All of a screw feeder, 14 kg with a vibrating drive, stands on one floor plate inside a sheet case. Datum: plan centre, underside; x right, y back.

The case is 422 x 252 inside. Its front and back are screwed to the plate's edges with M3 at x ±150, z 4.

From below:
- rubber feet, 10 high, with M6 studs 8 long, at (±180, ±95)
- screws into a lifting cylinder's M4 threads at (38, -10) and (58, 10)
- screws into a block's M4 threads at (-124, 0) and (-42, 0)

From above, with M4 x 8 screws through flanges of 1.5 to 2 mm:
- hopper at (-13/109, ±60)
- two control boxes at (129/201, 24) and (129/201, -48)

The feeder is slid in and out on its feet for service. Make 30 a year.

Three kinds of thread in one plate call for some thickness. At 8 mm the feet's studs fill their threads and end flush, the M4 screws get 6 mm or more, and an M3 in the edge still has 2.5 mm of metal above and below.

I choose 6061 because it taps cleanly and needs only anodising. The outline is laser-cut; holes and threads are drilled and tapped afterwards.

The plate is 421 x 252. From front to back it fills the case, so the two sheets lie flat against its edges and are pulled square by their screws. Lengthwise it has 0.5 mm of air at each end, so that the case slips over it.

Cylinder and block are held from below through 4.5 mm clearance holes. An M4 cap head is 4 high, so it stays 6 mm off the ground on 10 mm feet.

The part in CadQuery (millimetres):

```python
"""Feeder base."""

import cadquery as cq

SIDES = (-1, 1)
PITCH = {3: 0.5, 4: 0.7, 5: 0.8, 6: 1, 8: 1.25, 12: 1.75}
CORE = {3: 2.5, 4: 3.3, 5: 4.2, 6: 5, 8: 6.8, 12: 10.2}
CLEAR = {3: 3.4, 4: 4.5, 5: 5.5, 6: 6.6, 8: 9}
SHEET = 1.5
FEEDER_L = 425
FEEDER_W = 255
FEEDER_BASE_T = 8
FEEDER_FEET = [(sx * 180, sy * 95) for sx in SIDES for sy in SIDES]
FEEDER_SCREW_X = (-150, 150)
HOPPER_L = 96
HOPPER_FOOT = 20
DECK_SCREW_X = (-124, -42)
FEEDER_CONTROL_AT, FEEDER_VALVES_AT = (165, 24), (165, -48)


def tapped(size, depth):
    """Blind threads, drilled three pitches deeper."""
    core = CORE[size]
    drill = depth + 3 * PITCH[size]
    return (
        cq.Workplane("XY")
        .polyline([
            (0, 0),
            (size / 2, 0),
            (size / 2, -depth),
            (core / 2, -depth),
            (core / 2, -drill),
            (0, -drill - 0.3 * core),
        ])
        .close()
        .revolve(360, (0, 0, 0), (0, 1, 0))
    )


FEEDER_INSIDE = FEEDER_W - 2 * SHEET
HOPPER_SCREWS = [(HOPPER_L / 2 + s * (HOPPER_L / 2 + HOPPER_FOOT - 7), t * 60) for s in SIDES for t in SIDES]
LIFT_SCREWS = [(HOPPER_L / 2 + s * 10, s * 10) for s in SIDES]
FEEDER_BOX_SCREWS = [(x + s * 36, y) for x, y in (FEEDER_CONTROL_AT, FEEDER_VALVES_AT) for s in SIDES]

t = FEEDER_BASE_T
base = (
    cq.Workplane("XY")
    .box(FEEDER_L - 2 * SHEET - 1, FEEDER_INSIDE, t, centered=(True, True, False))
    .edges("|Z")
    .fillet(2)
    .faces(">Z")
    .workplane(origin=(0, 0, 0))
    .pushPoints(FEEDER_FEET)
    .hole(6)
    .pushPoints(HOPPER_SCREWS + FEEDER_BOX_SCREWS)
    .hole(4)
    .pushPoints(LIFT_SCREWS + [(x, 0) for x in DECK_SCREW_X])
    .hole(CLEAR[4])
)

for x in FEEDER_SCREW_X:
    screw = tapped(3, 8).translate((x, FEEDER_INSIDE / 2, t / 2))
    base = base.cut(screw).cut(screw.mirror("XZ"))

result = base
```
